Seat for a satellite receiver on top of a drone.

- Receiver: 26 mm square, 6.5 mm high, with a 21 mm square antenna on top that must see open sky. 14 g in all, stuck down; parts on its underside need free space.
- Datum: drone centre, y to the rear, z from the top of the flat spine it stands on.
- The receiver's middle is at y = 166.
- Two M3 screws at (±10.5, 143) pass through the holder and also clamp the spine to the body. That clamp must not slacken.
- The foot can't reach forward of y = 138.
- The lead leaves to the rear and goes down through the spine beyond y = 190.
- 40 a year, no moulds, up to 40 °C.

With 14 g to carry, strength decides little here. The shape does: a box with a pocket, a hollow beneath it and a side exit, 40 times a year. I print it in sintered nylon.

The box is 31 mm square and 15 mm high. Its pocket starts at 9 mm, so the 6.5 mm receiver ends 0.5 mm above the walls and the antenna stands free. Under it a 20 mm square hollow clears the parts on the underside and leaves a ledge for the tape. A 6 mm opening in the rear wall lets the lead out toward the spine.

A foot 3 mm thick runs forward to the two screws. They also hold the spine, and nylon creeps under steady pressure, so the holes are 5.2 mm wide for metal sleeves as long as the foot is thick. The clamp then passes through metal.

The model, in build123d:

```python
"""GPS holder. Stands on the rear spine and shares the spine's two screws, which clamp the spine through sleeves."""

from build123d import *

PLATE = 3
LIMITER_HOLE = 5.2
SPINE_END = 138
WING_POST = (143, 10.5)
GPS_Y = 166
GPS_BOARD = 26
GPS_HOLDER = 31
GPS_H = 15
GPS_SEAT = 9


def four(x, y):
    return [(x, y), (-x, y), (-x, -y), (x, -y)]


SPINE_POSTS = four(WING_POST[1], WING_POST[0])

near = GPS_Y - GPS_HOLDER / 2
with BuildPart() as holder:
    with BuildSketch():
        with Locations((0, (SPINE_END + near + 4) / 2)):
            RectangleRounded(GPS_HOLDER - 1, near + 4 - SPINE_END, 3)
        with Locations(SPINE_POSTS[:2]):
            Circle(LIMITER_HOLE / 2, mode=Mode.SUBTRACT)
    extrude(amount=PLATE)
    with BuildSketch():
        with Locations((0, GPS_Y)):
            RectangleRounded(GPS_HOLDER, GPS_HOLDER, 3)
    extrude(amount=GPS_H)
    chamfer(holder.edges().group_by(Axis.Z)[-1], 0.6)
    with BuildSketch(Plane.XY.offset(GPS_SEAT)):
        with Locations((0, GPS_Y)):
            RectangleRounded(GPS_BOARD + 0.4, GPS_BOARD + 0.4, 1)
    extrude(amount=GPS_H, mode=Mode.SUBTRACT)
    with Locations((0, GPS_Y, GPS_SEAT)):  # hollow under the receiver, and the way for its lead
        Box(GPS_BOARD - 6, GPS_BOARD - 6, 2 * GPS_SEAT - 4, mode=Mode.SUBTRACT)
    with Locations((0, GPS_Y + GPS_HOLDER / 2, GPS_SEAT + 1)):
        Box(6, 12, 6, mode=Mode.SUBTRACT)

result = holder.part
```
